The lid of a drone's motor pod, which also carries the speed controller. Datum: the rotor's axis, x outward along the arm, heights from the arm tube's axis.

- Tub below: rim at height 26, from x = -138 to 88. It is 120 mm wide at the inner end and up to 167 mm beside the motor. Wall 2.5 mm, sloping in by 3 degrees below the rim, whose inner edge has a 0.6 mm chamfer that clears the fillet at the lid's lip. A screw comes through each side at x = -106, height 20.
- Motor: its 104 mm base passes through the lid. Its 152 mm bell spins above, lower edge at height 44, and draws air from below.
- Controller: 52 x 116 mm, 0.33 kg, centred at x = -112, screws at ±16 and ±48 mm. A 22 x 26 mm plug hangs 8 mm below it; three 5 mm leads go down at y = 27 to 39.
- Arm tube: 50 mm, leaving at x = -138.

Landings reach 2 g. Wet, dusty, sunny. 1,600 a year.

A curved lid with bosses, a locating lip and several openings is one moulding, and 1,600 a year can carry the mould. Glass-filled nylon with a 2.5 mm top holds tapping screws and is far stronger than the 6.5 N of a controller at 2 g requires.

The top lies at height 42, which leaves 2 mm under the spinning bell. The motor opening is 140 mm. It clears the base with a wide ring for air, and the bell still overlaps its edge by 6 mm.

A lip, 2.1 mm thick at its root and 1.2 mm at its tip, reaches 11 mm down inside the tub, with 0.1 mm of clearance and the same 3 degree slope. It locates the lid, and bosses on it take the side screws.

Four bosses 10 mm deep hold the controller on top, in the open air. One window beneath it passes both the plug and the three leads. The inner end is notched for the arm tube, and each side has a 6 mm vent.

CAD program (build123d, mm):

```python
"""Pod deck."""

from collections import namedtuple
from math import cos, radians, sin, tan
from build123d import *

TUBE_D = 50
WALL, DRAFT = 2.5, 1.5  # mouldings
INSIDE_R, RIB_R = WALL / 2, 0.6  # their inside corners, and the roots of ribs and small bosses
CORNERS = [(1, 1), (1, -1), (-1, 1), (-1, -1)]
SIDES = (1, -1)
PITCH = {2.5: 0.45, 3: 0.5, 4: 0.7, 5: 0.8, 6: 1, 8: 1.25, 10: 1.5, 12: 1.75}
UP = (0, 0, 1)
AHEAD = (1, 0, 0)
LEFT = (0, 1, 0)
CUT = Mode.SUBTRACT


def polar(r, angle, centre=(0, 0)):
    return (centre[0] + r * cos(radians(angle)), centre[1] + r * sin(radians(angle)))


def both_sides(half):
    """An outline that is symmetric about the x axis, from its half at +y."""
    return [*half, *[(p[0], -p[1], *p[2:]) for p in reversed(half) if p[1]]]


def oblong(x0, x1, y0, y1, r=0):
    return [(x0, y0, r), (x1, y0, r), (x1, y1, r), (x0, y1, r)]


def outline(points, on=Plane.XY):
    """A sketch through corners (x, y) or (x, y, radius)."""
    runs = []
    for k, p in enumerate(points):
        here, r = Vector(p[:2]), p[2] if len(p) > 2 else 0
        a, b = ((Vector(points[j % len(points)][:2]) - here).normalized() for j in (k - 1, k + 1))
        half = radians(a.get_angle(b)) / 2
        runs.append([here + a * r / tan(half), here + (a + b).normalized() * (r / sin(half) - r), here + b * r / tan(half)] if r else [here])
    edges = [Edge.make_three_point_arc(*run) for run in runs if len(run) == 3]
    edges += [Edge.make_line(a[-1], b[0]) for a, b in zip(runs, runs[1:] + runs[:1]) if (a[-1] - b[0]).length > 1e-5]
    face = Face(Wire(edges))
    return on.location * (face if face.normal_at().Z > 0 else -face)


def disc(d, at=(0, 0), on=Plane.XY):
    return on.location * Face(Wire.make_circle(d / 2, Plane((*at, 0))))


def inset(points, by):
    """The outline with every side moved inward."""
    turn = 1 if sum(a[0] * b[1] - b[0] * a[1] for a, b in zip(points, points[1:] + points[:1])) > 0 else -1
    moved = []
    for k, p in enumerate(points):
        here = Vector(p[:2])
        a, b = (here - Vector(points[k - 1][:2])).normalized(), (Vector(points[(k + 1) % len(points)][:2]) - here).normalized()
        shift = Vector(-a.Y - b.Y, a.X + b.X) * (turn * by / (1 + a.dot(b)))
        convex = 1 if a.cross(b).Z * turn > 0 else -1
        moved.append((p[0] + shift.X, p[1] + shift.Y, max(p[2] - convex * by, 0.3) if len(p) > 2 and p[2] else 0))
    return moved


def pad(sketch, z0, z1, mode=Mode.ADD, on=Plane.XY):
    """Extrudes corners or a face from z0 to z1 of a plane."""
    face = outline(sketch) if isinstance(sketch, list) else sketch
    extrude(on.offset(z0).location * face, z1 - z0, dir=on.z_dir, mode=mode)


def drafted(points, z0, z1, angle=DRAFT, mode=Mode.ADD, on=Plane.XY):
    """Extrudes corners from z0 to z1, narrowing by the draft angle."""
    loft([outline(points, on.offset(z0)), outline(inset(points, abs(z1 - z0) * tan(radians(angle))), on.offset(z1))], ruled=True, mode=mode)


def spin(profile, mode=Mode.ADD, at=(0, 0, 0), along=UP):
    """Revolves corners (r, z) about an axis."""
    revolve(Plane(at, z_dir=along).location * outline(profile, Plane.XZ), Axis(at, along), mode=mode)


def rod(d, z0, z1, at=(0, 0), mode=Mode.ADD, on=Plane.XY):
    pad(disc(d, at), z0, z1, mode, on)


def cone(d, z0, z1, at=(0, 0), angle=DRAFT, mode=Mode.ADD):
    """A boss or core pin of diameter d at z0, narrowing toward z1."""
    spin([(0, z0), (d / 2, z0), (d / 2 - abs(z1 - z0) * tan(radians(angle)), z1), (0, z1)], mode, (*at, 0))


def at_height(edges, z):
    return edges.filter_by(lambda edge: all(abs((edge @ t).Z - z) < 1e-3 for t in (0, 0.5, 1)))


def roots_on(piece, z):
    """The edges of what stands on or hangs from the largest level face at that height."""
    floor = piece.faces().filter_by(lambda face: abs(face.center().Z - z) < 1e-3).sort_by(SortBy.AREA)[-1]
    return [edge for wire in floor.inner_wires() for edge in wire.edges()]


Drilling = namedtuple("Drilling", "at along d depth thread ream sink", defaults=(0, False, 0))


def drill(holes):
    """Cuts a table of holes; threads are plain at the major diameter."""
    tools = []
    for h in holes:
        on = Plane(h.at, z_dir=h.along)
        tools.append(Solid.make_cylinder(h.d / 2, (h.thread or h.depth) + 0.5, on.offset(-0.5)))
        if 0 < h.thread < h.depth:
            tools.append(Solid.make_cylinder((h.d - PITCH[h.d]) / 2, h.depth, on))
        if h.sink:
            tools.append(Solid.make_cone(h.sink / 2, h.d / 2, (h.sink - h.d) / 2, on))
    if tools:
        add(tools, mode=CUT)


def put(at, way=UP, x=None):
    """The place of a fastener whose head or free side faces that way."""
    return Plane(at, x_dir=x, z_dir=way).location


END_VIEW = Plane((0, 0, 0), x_dir=LEFT, z_dir=AHEAD)  # sketch y, z; extrudes along x
ESC_X = (-138, -86)
ESC_Z = (42, 66)
LEAD_WINDOW = 26
ESC_MIDDLE = sum(ESC_X) / 2
ESC_SCREWS = [(ESC_MIDDLE + sx * 16, sy * 48) for sx, sy in CORNERS]
POD_RIM_Z = 26
POD_DECK_Z = ESC_Z[0]
POD_LIP_Z = 15
POD_LIP = 1.8
POD_SIDE, POD_BELT_DRAFT, POD_OPENING = 60, 3, 140
POD_RIM = both_sides([(88, 30, 30), (49, 78, 40), (-34, 84, 40), (-84, POD_SIDE, 30), (ESC_X[0], POD_SIDE, 8)])
POD_TOP = both_sides([(81, 28, 28), (45, 73, 38), (-33, 79, 38), (-83, POD_SIDE - 1, 30), (ESC_X[0] + 1, POD_SIDE - 1, 8)])
POD_SCREW_X = -106
POD_SCREW_Z = 20
POD_SCREWS = [put((POD_SCREW_X, s * (POD_SIDE - (POD_RIM_Z - POD_SCREW_Z) * tan(radians(POD_BELT_DRAFT))), POD_SCREW_Z), (0, s, -tan(radians(POD_BELT_DRAFT)))) for s in SIDES]
PHASE_Y, ESC_BOSS = (27, 33, 39), 10
TUB_HOLES, POD_DECK_HOLES = ([Drilling(place.position, -Plane(place).z_dir, d, depth) for place in POD_SCREWS] for d, depth in ((3.2, WALL + 0.5), (2.3, 11)))
POD_VENT, POD_VENT_D, POD_VENT_BEARING, POD_VENT_RISE = (-38, 79.5, 33), 6, 107, 16  # one in each side of the deck, beside the motor
POD_DECK_HOLES += [Drilling((POD_VENT[0], s * POD_VENT[1], POD_VENT[2]), (*polar(-cos(radians(POD_VENT_RISE)), s * POD_VENT_BEARING), -sin(radians(POD_VENT_RISE))), POD_VENT_D, 7) for s in SIDES]


def deck_wells():
    """They core out the bosses of the side screws."""
    return [Solid.make_cone(1.6, 1.8, POD_DECK_Z - POD_RIM_Z, Plane((POD_SCREW_X, s * (POD_SIDE - 6), POD_RIM_Z))) for s in SIDES]


def deck_pilots():
    """Pilot holes of the speed controller's screws."""
    return [Solid.make_cone(1.08, 1.18, ESC_BOSS, Plane((*at, POD_DECK_Z - ESC_BOSS))) for at in ESC_SCREWS]


def deck_body():
    return Solid.make_loft([outline(plan, Plane.XY.offset(z)).outer_wire() for plan, z in ((POD_RIM, POD_RIM_Z), (POD_TOP, POD_DECK_Z))], ruled=True)


holes = POD_DECK_HOLES

lip, ceiling = inset(POD_RIM, WALL + 0.1), POD_DECK_Z - WALL
with BuildPart() as deck:
    add(deck_body())
    drafted(lip, POD_RIM_Z, POD_LIP_Z, POD_BELT_DRAFT)
    fillet(roots_on(deck, POD_RIM_Z), RIB_R)
    loft([outline(plan, Plane.XY.offset(z)) for plan, z in ((inset(lip, POD_LIP), POD_LIP_Z), (inset(lip, POD_LIP + 0.3), POD_RIM_Z + 1), (inset(POD_TOP, POD_LIP + WALL + 0.3), ceiling))], ruled=True, mode=CUT)
    for s in SIDES:
        drafted(oblong(POD_SCREW_X - 3.2, POD_SCREW_X + 3.2, *sorted((s * (POD_SIDE - 9.5), s * (POD_SIDE - 3.3))), 0.8), ceiling, POD_LIP_Z, 1)
    fillet(at_height(deck.edges(), ceiling), INSIDE_R)
    add(deck_wells(), mode=CUT)
    for at in ESC_SCREWS:
        cone(6.8, ceiling, POD_DECK_Z - ESC_BOSS, at)
    fillet(roots_on(deck, ceiling), RIB_R)
    add(deck_pilots(), mode=CUT)
    rod(POD_OPENING, ceiling, POD_DECK_Z, mode=CUT)
    pad(oblong(ESC_MIDDLE - 14, ESC_MIDDLE + 12, -LEAD_WINDOW / 2 - 2, PHASE_Y[-1] + 4, 5), ceiling, POD_DECK_Z, CUT)
    rod(TUBE_D + 1, ESC_X[0] - 1, ESC_X[0] + 8, mode=CUT, on=END_VIEW)
    drill(holes)

result = deck.part
```
